- Body of a servo motor: holds the stator pack, joins the two end pieces and sheds heat.
- Datum: front joint face, z = 0; the rear joint face is at z = 148.
- Stator pack: steel, 116.18 mm across, from z = 21 to 111. Its insulators stand ahead of it, out to 112.7 mm across.
- Front end piece: spigot for a 113 mm bore, 7 mm long, with an O-ring.
- Rear end piece: spigot for a 116 mm bore, 7 mm long, with an O-ring.
- Each end takes four M6 screws at (-36.5, 58) and its quarter turns. They enter 17.4 mm in front and 13.9 mm behind.
- Four M8 heads, 13 mm across, stand beside its front end, from z = -2 to 6, on a 145 mm circle, on the diagonals. A straight key must reach them from behind.
- Outside limit: 145 mm square.
- Peak torque 30 N m; both housing and pack reach 120 °C.
- 3,000 a year.

The section can stay the same from end to end, so this is a sawn length of 6063-T6 extrusion, bored and tapped.

Four flats, 130 mm across, carry the M6 threads. Between them the body drops to a 126 mm waist, which leaves 3 mm beside each M8 head. The wall there is 5 mm.

The bore is 116 mm, so the pack has 0.18 mm of grip. At 220 °C the bore opens by 116 × 200 × 23e-6 = 0.53 mm, and the housing drops over the pack. At 120 °C, 0.18 - 116 × 100 × 11e-6 = 0.05 mm of grip is left. On a rigid pack that is about 2.5 MPa, or some 700 N m at friction 0.15. Even a tenth of it beats 30 N m, so there is no pin.

The front bore is 113 mm. The step at z = 21 stops the pack and still clears the insulators. Both mouths have 20 degree lead-ins for the O-rings, and the threads are 20 mm deep.

The part in CadQuery (millimetres):

```python
"""Stator housing."""

import math
import cadquery as cq

SIDE = 130  # body across flats
HALF = SIDE / 2
WAIST_R = 63  # the relieved corners, where a key reaches the mounting screws
LONG_END, SHORT_END = 42, 37.5  # each flat runs further on the side of its M6 screw
TIE_AT = (-36.5, 58)  # M6 tie screws, four at each end
THREADS = {4: (0.7, 3.3, 4.5), 5: (0.8, 4.2, 5.5), 6: (1, 5, 6.6), 8: (1.25, 6.8, 9)}
M6_DEPTH = 20
X_HOUSING, HOUSING_L = 16, 148
FRONT_BORE, STATOR_BORE = 113, 116  # the step between them stops the stack
SEAM = 0.6  # chamfer that marks the front joint
X_STACK = 37


def four(point):
    """A point and its three copies, a quarter turn apart."""
    x, y = point
    return [(x, y), (-y, x), (-x, -y), (y, -x)]


def rise(length, angle):
    return length * math.tan(math.radians(angle))


def turned(outline):
    """Solid of revolution about z, from (diameter, z)."""
    points = [(d / 2, z) for d, z in outline]
    return cq.Workplane("XZ").polyline(points).close().revolve(360, (0, 0, 0), (0, 1, 0))


def drill_depth(size, depth):
    return depth + 2 * THREADS[size][0]


def tapped(size, depth, places, z, way=-1):
    """Blind tapped holes that start at z and go the given way: thread, run-out and drill point."""
    core, floor = THREADS[size][1], drill_depth(size, depth)
    profile = [(0, 0), (size, 0), (size, depth), (core, depth), (core, floor), (0, floor + rise(core / 2, 20))]
    hole = turned([(d, z + way * s) for d, s in profile]).val()
    return cq.Workplane("XY").pushPoints(places).eachpoint(lambda loc: hole.moved(loc), True)


def body(length):
    """The pinwheel section: four flats round the waist."""
    top, long, short, waist = HALF, LONG_END, SHORT_END, WAIST_R
    flat = (
        cq.Workplane("XY")
        .polyline([(short, 0), (short, top), (-long, top), (-long, 0)])
        .close()
        .extrude(length)
    )
    solid = cq.Workplane("XY").circle(waist).extrude(length)
    for i in range(4):
        solid = solid.union(flat.rotate((0, 0, 0), (0, 0, 1), 90 * i))

    roots = [(short, math.sqrt(waist**2 - short**2), 10), (-long, math.sqrt(waist**2 - long**2), 5)]
    for x, y, r in [(short, top, 3), (-long, top, 2.5), *roots]:
        corners = four((x, y))
        solid = (
            solid.edges("|Z")
            .filter(lambda e: any(math.dist((e.Center().x, e.Center().y), p) < 0.1 for p in corners))
            .fillet(r)
        )
    return solid


HOUSING_MOUTH = [(FRONT_BORE + 1.1, 0), (FRONT_BORE, 1.5)]  # 20 degrees, for the O-ring
HOUSING_BORE = [(STATOR_BORE + 1.1, HOUSING_L), (STATOR_BORE, HOUSING_L - 1.5), (STATOR_BORE, X_STACK - X_HOUSING), (FRONT_BORE, X_STACK - X_HOUSING)]

result = (
    body(HOUSING_L)
    .faces("<Z")
    .edges()
    .chamfer(SEAM)
    .cut(turned([(0, HOUSING_L), *HOUSING_BORE, *HOUSING_MOUTH[::-1], (0, 0)]))
    .cut(tapped(6, M6_DEPTH, four(TIE_AT), 0, 1))
    .cut(tapped(6, M6_DEPTH, four(TIE_AT), HOUSING_L))
)
```
